Seven infrared boards and two dock receivers have to sit behind the window of a robot's moving bumper. Please design the bar that holds them.

Datum: robot centre at floor, bearings from the nose. The bar hangs from four bumper posts for 2.2 mm screws, feet at z 60, radius 144, bearings ±14° and ±65°. Boards are 20 × 10 × 1, upright, inner face at radius 137, centred at z 53, bearings 0, ±26, ±52 and ±78°. On each, emitter and receiver stand 6.2 either side of the middle and must not see each other directly. Receivers, 6 × 4 in plan, hang from z 58 at radius 141, ±8°. The window's inner face is at radius 148.1, behind an opening in the bumper wall that runs from z 41.5 to 57.1 on the inside; the wall beside it is at 146.9.

The chassis wall below, radius 138 to 141, ends at z 40.7 and should carry the bumper's weight, about 2 N, while it slides back 4 mm. That wall is open from ±13 to ±26° and from ±37 to ±56°; at ±79° rests 8 mm wide thicken it to radius 143. Ceiling z 68. 100,000 a year.

I make it as one arc of black ABS, injection moulded, with a 2 mm roof at z 58 and a thin upright rib along its inner edge against sagging.

Each board pushes up from below between two guides and snaps over a catch. The barb overlaps the board by 0.5. Over a 10 mm arm about 1.5 thick, that is a strain near 1%, which ABS takes. The barb is formed through a window in the roof, so the mould needs no slides.

A baffle 1.8 thick stands between each emitter and its receiver. It reaches radius 147.8, about 0.4 short of the window at the height of the lamps, to block light reflected straight back. It starts at radius 139 and the board's outer face is at 138, because the steel that forms the barb comes down through the board's place and reaches radius 138.4 under the roof. Through that gap of 1 mm emitter and receiver would see each other along the board. So each board gets a strip of soft, self-adhesive black foam, 3 wide, 1.5 thick and 10 long, stuck upright down the middle of its outer face before it is pushed in. The baffle squeezes the strip by 0.4 to 0.5, which closes the gap over the board's whole height. That makes seven strips a robot, 700,000 a year; they go on the boards, so the model below shows only the bar. The same baffles run down to z 40.9, just above the chassis wall. The bumper settles and slides on the middle one and the outer pair; those at ±26° start with only 0.4 mm on the edge of an opening, and those at ±52° hang over one. Shallow pockets under the roof place the two receivers.

The part in CadQuery (millimetres):

```python
"""Sensor carrier."""

import math
import cadquery as cq

THIN = 1.8
DRAFT = 1
RIB_DRAFT = 0.6
SMALL_CLEAR = 2.4
SIDES = (1, -1)  # left, right
FRONT_WALL_Z = 40.7
EYE_ANGLES, EYE_R = (-78, -52, -26, 0, 26, 52, 78), 137  # obstacle sensors
CARRIER_SCREWS, CARRIER_R, CARRIER_RIM, CARRIER_Z = (14, 65), 144, 146.3, 58
RECEIVER_ANGLE, RECEIVER_R = 8, 141
EYE_CATCH, CARRIER_GATE = 3.6, (4, 137)  # width of each board's catch at its barb; bearing and radius of the gate's pad
BAFFLE_R, BAFFLE_Z = 147.8, (42, 57)
SENSOR_L = 20
SENSOR_W = 10
SENSOR_T = 1


def polar(r, bearing):
    """The point at this radius, so many degrees from the nose toward the left."""
    return r * math.sin(math.radians(bearing)), -r * math.cos(math.radians(bearing))


def both(*points):
    return [(side * x, y) for x, y in points for side in SIDES]


def lean(height, angle=DRAFT):
    return height * math.tan(math.radians(angle))


def turned(body, bearing):
    return body.rotate((0, 0, 0), (0, 0, 1), bearing)


def ring(profile, sweep):
    """A profile of radius and height, swept about z symmetrically to the nose."""
    body = cq.Workplane("XZ").polyline(profile).close().revolve(sweep, (0, 0, 0), (0, 1, 0))
    return turned(body, -90 - sweep / 2)


def across(profile, x0, x1):
    """A profile of y and z, drawn along x."""
    return cq.Workplane("YZ", origin=(x0, 0, 0)).polyline(profile).close().extrude(x1 - x0)


def flanks(z0, width0, z1, width1):
    """The room between two leaning flanks at the nose, this wide at each height."""
    return (
        cq.Workplane("XZ", origin=(0, -130, 0))
        .polyline([(-width0 / 2, z0), (width0 / 2, z0), (width1 / 2, z1), (-width1 / 2, z1)])
        .close()
        .extrude(20)
    )


def rib(x0, x1, y0, y1):
    """A drafted block that hangs from the roof down to the foot of the boards."""
    return (
        cq.Workplane("XY", origin=((x0 + x1) / 2, (y0 + y1) / 2, CARRIER_Z))
        .rect(x1 - x0, y1 - y0)
        .extrude(-SENSOR_W, taper=RIB_DRAFT)
    )


def eye_catch_taper():
    """Between the flanks of a catch, which widens toward its root."""
    drop = 3
    return flanks(
        CARRIER_Z - SENSOR_W - drop, EYE_CATCH - 2 * lean(drop, 3),
        CARRIER_Z + 2, EYE_CATCH + 2 * lean(SENSOR_W + 2, 3),
    )


def eye_hook_room():
    """The window in the carrier's roof through which a catch's barb is formed."""
    barb, top = CARRIER_Z - SENSOR_W - 0.1, CARRIER_Z + 2
    blade = [(-EYE_R - 0.9, barb), (-EYE_R + 0.1, barb), (-EYE_R + 0.1 + lean(top - barb, RIB_DRAFT), top), (-EYE_R - 0.9 - lean(top - barb, 3), top)]
    return across(blade, -EYE_CATCH, EYE_CATCH).intersect(eye_catch_taper())


foot, ride = CARRIER_Z - SENSOR_W, FRONT_WALL_Z + 0.2  # each baffle ends just short of the window, and just above the height of the chassis wall; a foam strip on the board fills the gap behind it
baffle = [(EYE_R + 2, CARRIER_Z), (CARRIER_RIM, CARRIER_Z), (CARRIER_RIM, BAFFLE_Z[1]), (BAFFLE_R, BAFFLE_Z[1]), (BAFFLE_R - 0.15, BAFFLE_Z[0]), (146, BAFFLE_Z[0]), (145.5, ride), (EYE_R + 2.2, ride)]
carrier = ring([(135.3, CARRIER_Z), (CARRIER_RIM, CARRIER_Z), (CARRIER_RIM, CARRIER_Z + 2), (136.7, CARRIER_Z + 2), (136.6, CARRIER_Z + 5), (135.4, CARRIER_Z + 5)], 167)

# guides for the ends of a board, each with a lip before and behind it
edge = SENSOR_L / 2 + 0.1
guides = (
    rib(edge, edge + 1.5, -EYE_R - 7, -EYE_R + 1.5)
    .union(rib(edge - 1, edge + 0.75, -EYE_R + 0.1, -EYE_R + 1.5))
    .union(rib(edge - 1, edge + 0.75, -EYE_R - 2.6, -EYE_R - SENSOR_T - 0.1))
    .mirror("YZ", union=True)
)
blind = ring(baffle, 3).intersect(
    flanks(CARRIER_Z, THIN, FRONT_WALL_Z, THIN - 2 * lean(CARRIER_Z - FRONT_WALL_Z, RIB_DRAFT))
)
catch = [(-EYE_R + 0.1, CARRIER_Z), (-EYE_R + 1.6, CARRIER_Z), (-EYE_R + 1.3, foot - 2.2), (-EYE_R + 0.4, foot - 2.2), (-EYE_R - 0.5, foot - 0.6), (-EYE_R - 0.5, foot - 0.1), (-EYE_R + 0.1, foot - 0.1)]
hook = across(catch, -EYE_CATCH, EYE_CATCH).intersect(eye_catch_taper())
window = eye_hook_room()
for a in EYE_ANGLES:
    for part in (guides, blind, hook):
        carrier = carrier.union(turned(part, a))
    carrier = carrier.cut(turned(window, a))

# frames of the receivers
receiver = cq.Workplane("XY", origin=(0, -RECEIVER_R, CARRIER_Z))
frame = (
    receiver.rect(8.6, 6.6).extrude(-2.8)
    .edges("|Z").fillet(1)
    .cut(receiver.rect(6.1, 4.1).extrude(-2.8))
)
for side in SIDES:
    carrier = carrier.union(turned(frame, side * RECEIVER_ANGLE))

# pad of the gate
carrier = carrier.union(
    cq.Workplane("XY", origin=(0, 0, CARRIER_Z + 2))
    .pushPoints([polar(CARRIER_GATE[1], CARRIER_GATE[0])])
    .circle(2.6 / 2 + lean(3))
    .extrude(3, taper=DRAFT)
)
carrier = carrier.cut(
    cq.Workplane("XY", origin=(0, 0, CARRIER_Z))
    .pushPoints(both(*[polar(CARRIER_R, a) for a in CARRIER_SCREWS]))
    .circle(SMALL_CLEAR / 2)
    .extrude(2)
)

result = carrier
```
